- Keeps two ball bearings apart in the joint that turns a robot's upper arm about its length.
- Bearings: 20 x 32 x 7 mm. Their outer rings must stand 10 mm apart, face to face.
- Housing: 32 mm sliding bore, but the 2 mm next to the lower bearing are a tight seat of 31.98 mm.
- Inside, a 20 mm shaft and the bearings' inner rings, 23.8 mm across, turn freely and must not be touched.
- Load: the arm hangs through this stack. With a visitor pulling on the hand, allow 100 N along the axis.
- Greased, shielded, indoors. Quantity: ten a year.

Only the outer rings may be touched, so this is a plain ring, turned from 6061-T6 and parted off at 10 mm.

The outside is 31.9 mm. It therefore drops through the sliding bore and also into the last 2 mm of tight seat, with 0.08 mm to spare, and needs no press. The bore is 29 mm, which leaves 2.6 mm all round the inner rings and a wall of 1.45 mm.

Both ends have 0.4 mm lead-ins inside and out, so the edges neither catch in the housing nor ride on a bearing's corner radius. A flat 0.65 mm wide remains, about 62 mm² in all. At 100 N it bears 1.6 MPa, so aluminium is ample. Length is the size to watch, since it sets where the upper bearing sits.

The model, in FreeCAD:

```python
"""Bearing spacer."""

import FreeCAD as App
import Part
from FreeCAD import Vector

LEAD_IN = 0.4
BEARING_SPACER = [(31.9, 10)], [(29, 10)]


def length_of(steps):
    return sum(length for _, length in steps)


def contour(steps, z=0, bore=False):
    """Radius and height along steps of (diameter, length), with a lead-in on each edge that stands out."""
    points, way = [], -1 if bore else 1
    for k, (diameter, length) in enumerate(steps):
        r = diameter / 2
        first, last = (length > 1 and (not 0 <= n < len(steps) or way * (diameter - steps[n][0]) > 1.5 and not bore) for n in (k - 1, k + 1))
        points += [(r - way * LEAD_IN, z), (r, z + LEAD_IN)] if first else [(r, z)]
        z += length
        points += [(r, z - LEAD_IN), (r - way * LEAD_IN, z)] if last else [(r, z)]
    return points


def half_section(outside, inside=(), z=0):
    """The sketch that a turned piece is revolved from."""
    back = contour(inside, z, bore=True) or [(0, z), (0, z + length_of(outside))]
    points = [Vector(r, 0, h) for r, h in contour(outside, z) + back[::-1]]
    return Part.Face(Part.makePolygon(points + points[:1]))


sizes = BEARING_SPACER

ring = half_section(*sizes).revolve(Vector(0, 0, 0), Vector(0, 0, 1), 360)

result = ring
Part.show(result)
```
